Two cast pockets, one on each side of the robot's base, would fill with swarf and dirt if left open. Design one cover that fits both.

Each pocket's mouth is 110 mm long and 48 high, with 10 mm corner radii, in a flat upright face left as cast. Measured from the middle of the mouth, the face extends 75 mm to each side and 42 mm down; upward there is ample room. The casting ends at that lower edge, 8 mm above the floor.

People may kick the cover or rest a boot against it. It carries nothing and seals no fluid. Floor washing and oil mist are to be expected. At 150 robots a year we need 300.

One shape serves both sides if it is symmetrical, so the cover is a plain rectangle with a matching hole pattern. It is 146 x 82 mm with 6 mm corners, which leaves 2 mm at each end of the face and 1 mm above the casting's lower edge.

The sheet is 2 mm S235, cut by laser and painted. It spans only 48 mm across the mouth, and a kick is carried by the cast rim on all sides.

Six M6 screws hold it. Four stand near the corners, at ±64 and ±31 mm, beyond the ends of the mouth. Two more in the middle of the long sides stop the sheet from gaping between them. These sit at ±33 mm, so that 6 mm of iron remains between their threads and the mouth's straight edge.

The model, in OpenSCAD:

```openscad
// Pocket cover.

$fn = 96;

CLEARANCE = 6.6;  // M6
THICKNESS = 2;
POCKET_COVER_SPOTS = [
    for (x = [-64, 64], y = [-31, 31]) [x, y],
    [0, 33],
    [0, -33]
];
eps = 0.1;

module centred(length, width, radius) {
    offset(r = radius)
        square([length - 2 * radius, width - 2 * radius], center = true);
}

module drill(spots, d, depth) {
    for (spot = spots)
        translate([spot[0], spot[1], -eps])
            cylinder(d = d, h = depth + 2 * eps);
}

difference() {
    linear_extrude(THICKNESS)
        centred(146, 82, 6);
    drill(POCKET_COVER_SPOTS, CLEARANCE, THICKNESS);
}
```
